The gear motor of a small combat robot drives its wheel through an open spur pair, and this is the small gear. It sits on the last 6 mm of a 4 mm shaft that has a 0.5 mm deep flat. It meshes with a 48-tooth gear, 5 mm wide, of module 0.8, 20 degrees and a profile shift of -0.3, at 24 mm between centres, and reduces the speed 4:1. The motor is fitted with the pinion already on, through a 12.1 mm hole. Torque peaks at 0.075 N m, with shock and grit, at about 6,800 rpm. Build rate: four a year.

A 4:1 ratio calls for 12 teeth, which a standard hob would undercut. A profile shift of +0.3 avoids that and balances the large gear's shift, so the centres stay at 24 mm. The tips then come to 11.7 mm, which still passes the 12.1 mm hole. Each tooth here meets four times as often as one on the large gear, so I use 42CrMo4, hobbed and hardened. The force is only 0.075 N m / 4.8 mm = 16 N. The bore is 4.05 mm, broached with a flat to take the torque, and leaves room for retaining compound; 2 mm of steel remains under the teeth. At 6 mm wide, the pinion covers the 5 mm gear with 0.5 mm to spare on each side.

The part in CadQuery (millimetres):

```python
"""Pinion."""

from math import acos, cos, degrees, pi, radians, sin, sqrt, tan
import cadquery as cq

SHAFT_FLAT = 0.5
MODULE = 0.8
PINION_TEETH = 12
SHIFT = 0.3
BACKLASH = 0.1
PINION_W, PINION_BORE = 6, 4.05


def polar(radius, angle):
    return radius * cos(radians(angle)), radius * sin(radians(angle))


def with_flat(d, flat):
    x = d / 2 - flat
    y = sqrt((d / 2) ** 2 - x**2)
    return cq.Workplane("XY").moveTo(x, -y).lineTo(x, y).threePointArc((-d / 2, 0), (x, -y)).close()


def gear_outline(teeth, shift):
    """Involute teeth of 20 degrees, one of them on +x."""
    pitch_r, pressure = MODULE * teeth / 2, radians(20)
    base_r, tip_r, root_r = pitch_r * cos(pressure), pitch_r + MODULE * (1 + shift), pitch_r - MODULE * (1.25 - shift)
    thick = MODULE * (pi / 2 + 2 * shift * tan(pressure)) - BACKLASH

    def half(r):
        roll = acos(min(base_r / r, 1))
        return degrees(thick / (2 * pitch_r) + tan(pressure) - pressure - tan(roll) + roll)

    low = root_r + 0.4 * MODULE
    mid = (low + tip_r) / 2
    foot, step = half(low) + degrees(0.2 * MODULE / root_r), 360 / teeth
    outline = cq.Workplane("XY").moveTo(*polar(root_r, -foot))
    for k in range(teeth):
        at = k * step
        outline = (
            outline.lineTo(*polar(low, at - half(low)))
            .threePointArc(polar(mid, at - half(mid)), polar(tip_r, at - half(tip_r)))
            .threePointArc(polar(tip_r, at), polar(tip_r, at + half(tip_r)))
            .threePointArc(polar(mid, at + half(mid)), polar(low, at + half(low)))
            .lineTo(*polar(root_r, at + foot))
            .threePointArc(polar(root_r, at + step / 2), polar(root_r, at + step - foot))
        )
    return outline.close()


pinion = gear_outline(PINION_TEETH, SHIFT).extrude(PINION_W)
pinion = pinion.cut(with_flat(PINION_BORE, SHAFT_FLAT).extrude(PINION_W))

result = pinion
```
